A status lamp shines out through the side of a robot's tool body. The window over it should look dark when the lamp is off.

- It fills a pocket in a round body of 39 mm radius. The pocket is 33 mm wide and 18 mm high, with 2.1 mm corners; its flat floor lies 33.5 mm from the body's axis.
- The lamp shines through a 7 mm hole in the middle of that floor.
- The outside follows the body's round skin, with no edge to catch on.
- It keeps out splashes (IP54) and takes knocks from workpieces and tools.
- 2,000 a year.

Light must pass and knocks must not crack it, so the window is injection moulded in tinted polycarbonate.

A solid filling would be 5.5 mm thick in the middle and 1.8 mm at the sides, and would sink as it cools. The piece is therefore a shell with 2 mm walls, open toward the lamp. The hollow also gives the light room to spread beyond the 7 mm hole.

The front is cut to the 39 mm radius of the body. At the pocket's floor the outline is 32.8 x 17.8 mm, 0.1 mm free on each side. The sides draw in by 0.15 mm over 8 mm, about 1°, which releases the shell from its mould and widens the gap for adhesive toward the skin. The 2 mm rim at the back is the land that is bonded to the floor.

The part in build123d (millimetres):

```python
"""Inset. The dark window over the status lamp."""

from types import SimpleNamespace as Sizes
from build123d import *

GEAR_FACE = 4
PLATE = 3
CUP_FLANGE = 4
CUP_FLOOR = 6
BEARING_WIDTH = 7
CAM_FROM = 8
STAR = 1.9
CLUTCH_ROOM = 2.7
CLUTCH_WASHER = 0.76
CLUTCH_FLOAT = 0.4
MOTOR_RING, JOINT_RING, ENCODER_GAP = 2, 5.5, 1.45  # widths of the encoder rings; ring to board, the 0.9 reader chip included
POST = 13
BOARD = 1.6
EYE_DROP = 3
EYE_WALL = 1.6
CAP_POST = 6
WRIST_KIT = Sizes(name="Wrist", tube=6, tube_bore=4.75, tube_end=5.6, bore=6.5, journal=10, shoulder=11.5, bearing=16, races=(11.9, 12.2), track=9.5, seal=13.5, seal_width=4, sleeve=7, tube_seal=10,
                  cam=9, hub=8, key=(2, 6), nut=12.5, wave=(13.2, 0.3), flats=8.7, star=(12.6, 15.3), collar=18.5, ring_bore=8, ring=14.5, reader=11.25,
                  post=22, board=31.5, plug=25, bridge=17.5, notch=24, lead_notch=20, lead_hole=5, bundle=4.2)


def drive(**given):
    """A joint size: the given sizes, and the levels along its axis that follow from them."""
    j = Sizes(**given)
    j.brim = GEAR_FACE + j.gear_length
    j.ledge = j.brim + PLATE + CUP_FLANGE
    j.front_bearing = j.brim + 1
    j.stack_from = j.front_bearing + BEARING_WIDTH + 4
    j.stack_to = j.stack_from + j.stack
    j.floor = j.stack_to + j.winding + 1
    j.back = j.floor + CUP_FLOOR
    j.board = j.back + POST
    j.star = j.floor + BEARING_WIDTH + CLUTCH_ROOM + CLUTCH_WASHER
    j.flats = j.star - CLUTCH_WASHER - CLUTCH_FLOAT - 0.1
    j.collar_floor = j.star - CLUTCH_FLOAT - 0.5
    j.nut = j.star + STAR + CLUTCH_WASHER
    j.motor_ring = j.board - ENCODER_GAP - MOTOR_RING
    j.joint_ring = j.board + BOARD + ENCODER_GAP
    j.tube_to = j.joint_ring + JOINT_RING
    j.eye = j.board + BOARD + j.rise + EYE_WALL
    j.bracket = j.board + BOARD + j.rise + EYE_DROP
    j.cap_seat = j.eye + CAP_POST
    j.hub_from = CAM_FROM + j.cam_width
    j.hub_to = j.hub_from + j.kit.hub
    j.track = j.hub_to + 2.5 * (j.kit.track - j.kit.cam)  # the end of the seal's lead-in
    return j


SMALL = drive(name="Small", shell="Small", r=39, cross=45, neck=53, neck_r=39, blend=(4.5, 2, 90), rim=27, slant=24, top=54, top_tilt=3, top_r=29, top_shift=1, bevel=45,
              size=14, ratio=100, gear=35, gear_length=23.5, gear_circle=32, gear_screws=(8, 3, 30), ring_from=10.5, spline=25, spline_length=9.5, pilot=19, flex=17.6, flex_pilot=25.5,
              out_circle=22, out_screws=(8, 3, 10), cam_width=6, brim_seal=(55, 1.2), pilot_seal=0.8, ledge_depth=6.5,
              stator=25, air=17.5, rotor=13, stack=8, winding=4, bare=1.6, cup=28.5, leads=21.5, clutch=(0.2, 3, 3), clutch_load=35, rise=12, kit=WRIST_KIT)
INSET_WIDTH = 33
INSET_HEIGHT = 18
INSET_FLOOR = 33.5
INSET_CORNER = 2.1
INSET_WALL = 2


def inset_outline(margin):
    with BuildSketch(Plane.YZ.offset(-INSET_FLOOR)) as window:
        RectangleRounded(INSET_WIDTH - 2 * margin, INSET_HEIGHT - 2 * margin, max(INSET_CORNER - margin, 1))
    return window.sketch


def inset_body(wall):
    with BuildPart() as body:
        loft([inset_outline(0.1 + wall), Pos(-8, 0) * inset_outline(0.25 + wall)], ruled=True)
        Cylinder(SMALL.r - wall, 2 * INSET_HEIGHT, mode=Mode.INTERSECT)
    return body.part


with BuildPart() as inset:
    add(inset_body(0))
    add(inset_body(INSET_WALL), mode=Mode.SUBTRACT)

result = inset.part
```
